Design the hub that ties a driven rubber-tyred wheel to its axle. Four wheels a machine, so 1,200 a year.

Zero is the wheel's middle plane. The axle is 15 mm with a ground journal; it has a shoulder of 19 mm diameter at +12 and a retaining ring whose inner face is at −12.15. A 5 x 5 x 20 key sits centred on zero, its top 9.5 mm from the axis. Two sheet-steel rim dishes, 1.5 mm thick with a 38.4 mm hole, lie with their inner faces at +5 and −5, and are held by three 5 mm rivets on a radius of 24.5 mm.

The wheel passes on up to 13 N m, where its tyre slips on the bark, and carries about 360 N. Mud and rain.

Shoulder and ring leave 24.15 mm, so the hub is 24 mm long and located both ways. A flange 10 mm thick fills the space between the dishes, and the 38 mm barrel on each side centres them in their 38.4 mm holes.

The flange is 60 mm across, which leaves about 3 mm outside the 5.1 mm rivet holes. Each rivet passes on 13 / 0.0245 / 3 = 177 N, which is little.

The key decides whether mild steel will do. At the shaft's surface the force is 13 / 0.0075 = 1,730 N, on 2 mm of height and 15 mm of straight length: 58 MPa, well within S235. The keyway is broached right through, 5 mm wide and 9.8 mm from the axis, so the key has 0.3 mm over it and can't push the hub off centre. The bore is reamed to 15.03, to slide on by hand.

It is turned from bar, and zinc plating keeps off the rust.

The part in build123d (millimetres):

```python
"""Drive hub."""

import math
from collections import namedtuple
from build123d import *

DOWN = (0, 0, -1)
PITCH = {3: 0.5, 4: 0.7, 5: 0.8, 6: 1, 8: 1.25, 10: 1.5, 12: 1.5, 14: 1.25}  # metric threads; M12 and M14 are fine
Holes = namedtuple("Holes", "kind d depth way spots")


def sin(a):
    return math.sin(math.radians(a))


def cos(a):
    return math.cos(math.radians(a))


def tan(a):
    return math.tan(math.radians(a))


def polar(r, angle, about=(0, 0)):
    return about[0] + r * cos(angle), about[1] + r * sin(angle)


def circle_of(r, count, start=0):
    return [polar(r, start + 360 * k / count) for k in range(count)]


def level(z, *points):
    return [(p[0], p[1], z) for p in points]


LEAD_IN = 1.3
HUB_FLANGE = 5
RIVETS = circle_of(24.5, 3)
HUB_HOLES = Holes("through", 5.1, 2 * HUB_FLANGE, DOWN, level(HUB_FLANGE, *RIVETS))
HUB_OUTSIDE = [(38, -12, -0.8), (38, -HUB_FLANGE), (60, -HUB_FLANGE, -0.5), (60, HUB_FLANGE, -0.5), (38, HUB_FLANGE), (38, 12, -0.8)]
DRIVE_HUB = [(15.03, -12, -0.5), *HUB_OUTSIDE, (15.03, 12, -0.5)]
HUB_KEYWAY = (5, 9.8)  # DIN 6885 for a shaft of 15


def cornered(points):
    """A closed outline as lines (start, end) and arcs (start, middle, end)."""
    runs = []
    for before, here, after in zip([points[-1], *points], points, [*points[1:], points[0]]):
        p, size = Vector(*here[:2]), here[2] if len(here) > 2 else 0
        a, b = (Vector(*before[:2]) - p).normalized(), (Vector(*after[:2]) - p).normalized()
        half = a.get_angle(b) / 2
        if size > 0:
            runs.append([p + a * size / tan(half), p + (a + b).normalized() * (size / sin(half) - size), p + b * size / tan(half)])
        else:
            runs.append([p - a * size, p - b * size] if size else [p])
    parts = []
    for run, following in zip(runs, [*runs[1:], runs[0]]):
        parts += [run] * (len(run) > 1) + [[run[-1], following[0]]] * ((run[-1] - following[0]).length > 1e-6)
    return parts


def face_of(parts):
    face = Face(Wire([Edge.make_line(*p) if len(p) == 2 else Edge.make_three_point_arc(*p) for p in parts]))
    return face if face.normal_at().Z > 0 else -face


def outline(points):
    return face_of(cornered(points))


def half_section(profile):
    return Plane.XZ * outline([(p[0] / 2, *p[1:]) for p in profile])


def prism(face, z0, z1):
    return Solid.extrude(Pos(0, 0, z0) * face, (0, 0, z1 - z0))


def rectangle(x0, y0, x1, y1, corner=0):
    return outline([(x0, y0, corner), (x1, y0, corner), (x1, y1, corner), (x0, y1, corner)])


def hole_profile(hole):
    """A hole as its tools leave it, from the mouth at z = 0 inward."""
    d, z = hole.d, hole.depth
    core, further = {"tap": (d - PITCH.get(d, 1), 2 * PITCH.get(d, 1)), "dowel": (round(d - 0.2, 1), 1), "blind": (d, 0), "sunk": (d, 0)}.get(hole.kind, (0, 0))
    sink = {"seat": 0.5, "sunk": LEAD_IN}.get(hole.kind)
    mouth = [(d + 2 * sink, 0), (d, sink)] if sink else [(d, 0)]
    foot = [(core, z), (core, z + further)] * bool(further) + [(0, z + further + core / 2 / tan(70))]
    return [(0, 0), *mouth, (d, z), *foot]


def drill(*sets):
    """Cuts sets of holes into the part that is being built."""
    for hole in sets:
        tool = Solid.revolve(half_section(hole_profile(hole)), 360, Axis.Z)
        add([Plane(spot, z_dir=hole.way).location * tool for spot in hole.spots], mode=Mode.SUBTRACT)


def hub_keyway(size, z0, z1):
    return prism(rectangle(0, -size[0] / 2, size[1], size[0] / 2), z0, z1)


with BuildPart() as hub:
    revolve(half_section(DRIVE_HUB), Axis.Z)
    add(hub_keyway(HUB_KEYWAY, -12, 12), mode=Mode.SUBTRACT)
    drill(HUB_HOLES)

result = hub.part
```
